This part carries a photoresist pump of about 0.55 kg with its underside 7 mm above a sheet-metal case floor, and must also catch and hold a leak of one 5 mL shot and bring it to a sensor. Take the midpoint between the pump's two M4 screws, 48 mm apart, as datum, with x toward the valves and y to the rear: four M3 floor screws come up at (-21.5, -8), (-21.5, 14), (28, -7.5) and (28, 16.5), the pump's liquid joint lies at y -4.5, valves reach to x 103.5, and an end wall stands at x 106.5. The leak sensor is screwed down at x 46 and 51, y 9, level with the pump's underside, and its 8 mm head reaches 5.2 mm lower from x 56; a bracket is screwed on from behind at x 42, y 16.5, in front a tab for the side cover stands at x 73 to 83 and its screw reaches in to y -21.5, solvents may drip anywhere, and 1,000 are needed a year.

Support and drip tray share one 7 mm layer, so the foot is a single piece milled from 6061 flat bar and anodised. Milling gives level seats for the pump and pockets of different depth.

A tray 3 mm deep lies inside a 1.5 mm rim. It leads to a sump at the valve end, 50.5 x 34.5 mm and 5.5 mm deep. That holds about 9 mL, 1.8 times the shot. The sensor's head ends 0.3 mm above the sump floor, so about 1,720 mm² x 0.3 mm = 0.5 mL is enough to wet it.

Solid lands are left under the pump and the sensor's flange. All screw holes lie in them, so the tray has no hole in its floor. The middle land stops at y -2.5, behind the pump's joint, so a leak from the joint's lowest point falls into the tray.

The pump's screws go in from below. Their heads sit in counterbores 4.5 mm deep, clear of the case floor.

The model, in CadQuery:

```python
"""Pump foot. It is also the drip tray under pump and valves, and leads a leak to the sensor in its sump.

The datum midway between the pump's two M4 screws lies at x 142, y 0.5 here; z runs up from the foot's underside.
"""

from math import radians, tan
import cadquery as cq

PUMP_FLOOR_SCREWS = [(120.5, -7.5), (120.5, 14.5), (170, -7), (170, 17)]
PITCH = {2: 0.4, 2.5: 0.45, 3: 0.5, 4: 0.7, 5: 0.8}
CLEAR = {2: 2.4, 2.5: 2.9, 3: 3.4, 4: 4.5}
EASE_D = 4
IN_TIP = (274.5, -12.5, 159)
DRAIN_TIP = (270.5, 7.5, 116.5)
VALVE_UNDER = 6.5
BASE_T = 3
BRACKET_Y = DRAIN_TIP[1] + VALVE_UNDER + BASE_T
BRACE_SCREW_X = 184
PUMP_X = 142
FOOT_T, FOOT_X, FOOT_Y, FOOT_SCREW_PITCH, FOOT_SCREW_SEAT, FOOT_COUNTERBORE_D = 7, (100, 248), (-27, 21.5), 48, 4.5, 8
FOOT_STEP_X, FOOT_TAB_STEP, FOOT_R, TRAY_R = 173, (210, -20.5), 6.5, 4.5
TRAY_RIM, TRAY_DEPTH, TRAY_LANDS = 1.5, 3, [((100, 128), -11.5), ((128, 156), -2), ((156, 178), -11.5), ((178, 196), 5.5)]  # each land's x and its front y
SUMP_X, SUMP_DEPTH = TRAY_LANDS[-1][0][1], 5.5
LEAK_AT = (198, 9.5)
LEAK_SCREW_X = (-10, -5)
HEAD_PORT_Z = -8.5
PUMP_Y = IN_TIP[1] - HEAD_PORT_Z
AIR_BODY_T = 9
SPACER_THREAD_L = 6


def between(u, v, depth):
    """A block between two pairs of limits, down from the top of the foot."""
    return (
        cq.Workplane("XY", origin=(sum(u) / 2, sum(v) / 2, FOOT_T))
        .rect(abs(u[1] - u[0]), abs(v[1] - v[0]))
        .extrude(-depth)
    )


def tapped(origin, d, depth):
    """A blind tapped hole that runs along -y, the core drilled three pitches deeper and ending in the drill's point."""
    core = d - PITCH[d]
    core_depth = depth + 3 * PITCH[d]
    point = core / 2 / tan(radians(59))
    return (
        cq.Workplane("XY", origin=origin)
        .polyline([
            (0, 0), (d / 2, 0), (d / 2, -depth), (core / 2, -depth),
            (core / 2, -core_depth), (0, -core_depth - point),
        ])
        .close()
        .revolve(360, (0, 0), (0, 1))
    )


def foot_plate():
    """It steps in behind for the brace, and in front for a cover tab."""
    (left, right), (front, rear), (tab_x, tab_y) = FOOT_X, FOOT_Y, FOOT_TAB_STEP
    return (
        cq.Workplane("XY")
        .polyline([
            (left, front), (tab_x + front - tab_y, front), FOOT_TAB_STEP, (right, tab_y), (right, BRACKET_Y),
            (FOOT_STEP_X + rear - BRACKET_Y, BRACKET_Y), (FOOT_STEP_X, rear), (left, rear),
        ])
        .close()
        .extrude(FOOT_T)
        .edges("|Z")
        .fillet(FOOT_R)
    )


def tray():
    """All of the foot inside its rim, but for the lands that carry pump and leak sensor."""
    edges_x = [x for limits, _ in TRAY_LANDS for x in limits] + [FOOT_X[0] + TRAY_RIM]
    body = (
        foot_plate()
        .faces(">Z").wires().toPending()
        .offset2D(-TRAY_RIM)
        .extrude(-TRAY_DEPTH, combine=False)
    )
    for limits, front in TRAY_LANDS:
        body = body.cut(between(limits, (front, FOOT_Y[1]), FOOT_T))
    return (
        body.edges("|Z")
        .filter(lambda e: round(e.Center().x, 3) in edges_x and e.Center().y > FOOT_TAB_STEP[1] + TRAY_RIM)
        .fillet(TRAY_R)
    )


def sump():
    return (
        between(
            (SUMP_X, FOOT_X[1] - TRAY_RIM),
            (FOOT_TAB_STEP[1] + TRAY_RIM, BRACKET_Y - TRAY_RIM),
            SUMP_DEPTH,
        )
        .edges("|Z")
        .fillet(FOOT_R - TRAY_RIM)
    )


# The underside, seen from below: its y runs along -y
UNDERSIDE = cq.Workplane(cq.Plane(origin=(0, 0, 0), xDir=(1, 0, 0), normal=(0, 0, -1)))
FOOT_HOLES = [(PUMP_X + side * FOOT_SCREW_PITCH / 2, PUMP_Y + AIR_BODY_T / 2) for side in (-1, 1)]
LEAK_THREADS = [(LEAK_AT[0] + x, LEAK_AT[1]) for x in LEAK_SCREW_X]

foot = foot_plate().cut(tray()).cut(sump())
foot = (
    foot.copyWorkplane(UNDERSIDE)
    .pushPoints([(x, -y) for x, y in PUMP_FLOOR_SCREWS])
    .cskHole(3, EASE_D, 90)
)
foot = (
    foot.copyWorkplane(UNDERSIDE)
    .pushPoints([(x, -y) for x, y in FOOT_HOLES])
    .cboreHole(CLEAR[4], FOOT_COUNTERBORE_D, FOOT_SCREW_SEAT)
)
foot = (
    foot.copyWorkplane(cq.Workplane("XY", origin=(0, 0, FOOT_T)))
    .pushPoints(LEAK_THREADS)
    .hole(2)
)
foot = foot.cut(tapped((BRACE_SCREW_X, BRACKET_Y, FOOT_T / 2), 3, SPACER_THREAD_L))

result = foot
```
